Rain must not get into a robot's battery opening when its hatch is shut. A raised rim round the opening presses into foam under the hatch. Two of these parts make one rim, so 400 are needed a year.

- Datum: top face of the lid, centre of the opening.
- Lid: 2 mm aluminium 5052, with an opening of 200 × 260 mm.
- Battery: 152 × 240 mm, lifted through by hand; the opening must not get smaller.
- A deck cover surrounds the rim, with an opening of 212 × 272 mm; its top is at 17 mm.
- Foam under the hatch: 5 mm thick, lower face at 17 mm when shut, covering 188 × 248 to 218 × 278 mm. It seals when squeezed by a quarter to a third.
- The hatch presses down with about 200 N in all.

A closed rectangular ring can't be folded from one strip, as the last bend would shut round the tool. Two equal U-shaped halves can, and they are welded to each other and to the lid. The lid is 5052, so the rim is too, in 2 mm sheet.

Each half has a back of 260 mm and two arms of 100 mm, measured inside. The metal lies outside that line, so the full 200 × 260 mm stays free for the battery. Outside, the rim measures 204 × 264 mm and keeps 4 mm from the deck cover.

The height follows from the foam. At 18.5 mm the rim goes 1.5 mm into it, which is 30% of 5 mm. The 2 mm edge runs within the foam all round, and the 200 N spread over its 930 mm length are no load for it.

The part in FreeCAD (millimetres):

```python
"""Coaming. Half of the rim round the battery opening, which presses into the hatch's seal."""

import FreeCAD as App
import Part
from FreeCAD import Vector

SHEET_T = 2
LID_Z = 24
CENTRE_H = 41
OPENING = (200, 260)


def block(x, y, h, r):
    """A block from x = 0, 2 * y wide, with its two upright edges at x rounded."""
    box = Part.makeBox(x, 2 * y, h, Vector(0, -y, 0))
    corners = [e for e in box.Edges
               if abs(e.CenterOfMass.x - x) < 0.001 and abs(e.CenterOfMass.z - h / 2) < 0.001]
    return box.makeFillet(r, corners)


x, y = OPENING[0] / 2, OPENING[1] / 2
height = CENTRE_H + 1.5 - LID_Z
outside = block(x + SHEET_T, y + SHEET_T, height, 2 * SHEET_T)
coaming = outside.cut(block(x, y, height, SHEET_T))

result = coaming
Part.show(result)
```
